Before a match, the driver pulls out the device that keeps a combat robot's lifting arm down. Please design it; three a year. Datum: the arm's pivot axis on the centre plane; x forward, y left, z up.

- Arm: y = -4.5 to 13.5. At x = 22 its back is 21.3 above the axis and rises forward at 20°.
- Socket: 15.5 x 11.5, y = 12.75 to 24.25, leaning 30° forward. Its mouth is at z = 12.5 with the rear edge at x = -28.3; its floor is at z = -17, cut off by an upright wall at x = -35.5.
- A sprung bump in the socket's left wall, at x = -29.5, z = -11, stands 1.15 proud.
- The lid's slot ends at y = 25.
- Load: 255 N, square to the arm's back, near x = 22.
- It goes in and out by hand and must be easy to see.

The arm pushes up at one end while the socket holds the other, so the piece is a bar on a leaning stem. The push cocks the stem, and the socket's walls then grip it. About 164 N acts along the stem, against some 1,200 N of wall pressure, so a friction coefficient of about 0.14 holds it.

The stem is 15 x 11 mm, 0.25 mm free on each side, with 1.5 mm lead-ins at its foot. At the socket's mouth it sees about 33 MPa. Solid PLA bears that if the layers run along the stem, so we print it lying on its side, in bright blue. Both the grip and the strength need a test at full load.

The bar is 18 mm wide and 13 mm deep. It overlaps the arm by 7.5 mm, and its nose stands 0.8 mm above it, so the lowered arm doesn't hinder it going in. A dimple in the stem's left face catches the bump.

CAD program (CadQuery, mm):

```python
"""Lock bar. Its nose lies over the arm. The stem leans across the arm's push, so it cocks in its socket and jams. Its origin lies 105 behind and 24 below the brief's datum, on the centre plane; the axes point the same way."""

import math
import cadquery as cq

LEFT_CHEEK_TOP = 36.5
LOCK_Y = 6
LOCK_W = 18
LOCK_NOSE, LOCK_TILT, LOCK_L, LOCK_T, LOCK_BEVEL = (127, 46), 9, 54, 13, 6
STEM_BACK_X, STEM_HEEL_X, STEM_FOOT_Z = 77, 69.75, 7  # its back at the socket's mouth, its heel and its sole
STEM_RAKE = 30
STEM_W = 15
STEM_T = 11
STEM_LEAD_IN = 1.5
DETENT_AT, DETENT_TIP_R, DETENT_DEPTH = (75.5, 13), 1, 0.9


def polar(r, degrees, about=(0, 0)):
    return (about[0] + r * math.cos(math.radians(degrees)), about[1] + r * math.sin(math.radians(degrees)))


def turned(point, degrees, origin=(0, 0)):
    """A point of a frame that stands at origin, turned by degrees."""
    return polar(point[1], degrees + 90, polar(point[0], degrees, origin))


def side_view(y):
    """The plane of a side view at y; it is extruded toward -y."""
    return cq.Workplane("XZ", origin=(0, y, 0))


def stem_at(z, across):
    """The point at height z on a line that leans with the lock's stem, so far in front of its back."""
    rake = math.radians(STEM_RAKE)
    return (STEM_BACK_X + (z - LEFT_CHEEK_TOP) * math.tan(rake) + across / math.cos(rake), z)


def stem_outline(top):
    """The lock's stem in side view, from its sole up to z = top. Its heel is cut away upright."""
    knee = STEM_FOOT_Z + (STEM_HEEL_X - stem_at(STEM_FOOT_Z, 0)[0]) / math.tan(math.radians(STEM_RAKE))
    return [(STEM_HEEL_X, STEM_FOOT_Z), stem_at(STEM_FOOT_Z, STEM_W), stem_at(top, STEM_W), stem_at(top, 0), (STEM_HEEL_X, knee)]


outline = [turned(p, LOCK_TILT, LOCK_NOSE) for p in ((0, 0), (-LOCK_BEVEL, LOCK_T), (-LOCK_L, LOCK_T), (-LOCK_L, 0))]

stem = (
    side_view(LOCK_Y + LOCK_W)
    .polyline(stem_outline(LOCK_NOSE[1]))
    .close()
    .extrude(STEM_T)
    .faces("<Z or <X")
    .edges("not |Y")
    .chamfer(STEM_LEAD_IN)
)
detent = cq.Solid.makeCone(
    DETENT_TIP_R + DETENT_DEPTH + 0.1,
    DETENT_TIP_R - 0.1,
    DETENT_DEPTH + 0.2,
    pnt=cq.Vector(DETENT_AT[0], LOCK_Y + LOCK_W, DETENT_AT[1]),
    dir=cq.Vector(0, -1, 0),
)
bar = side_view(LOCK_Y + LOCK_W).polyline(outline).close().extrude(LOCK_W).edges("|Y").fillet(0.5)

result = stem.cut(cq.Workplane(obj=detent)).union(bar)
```
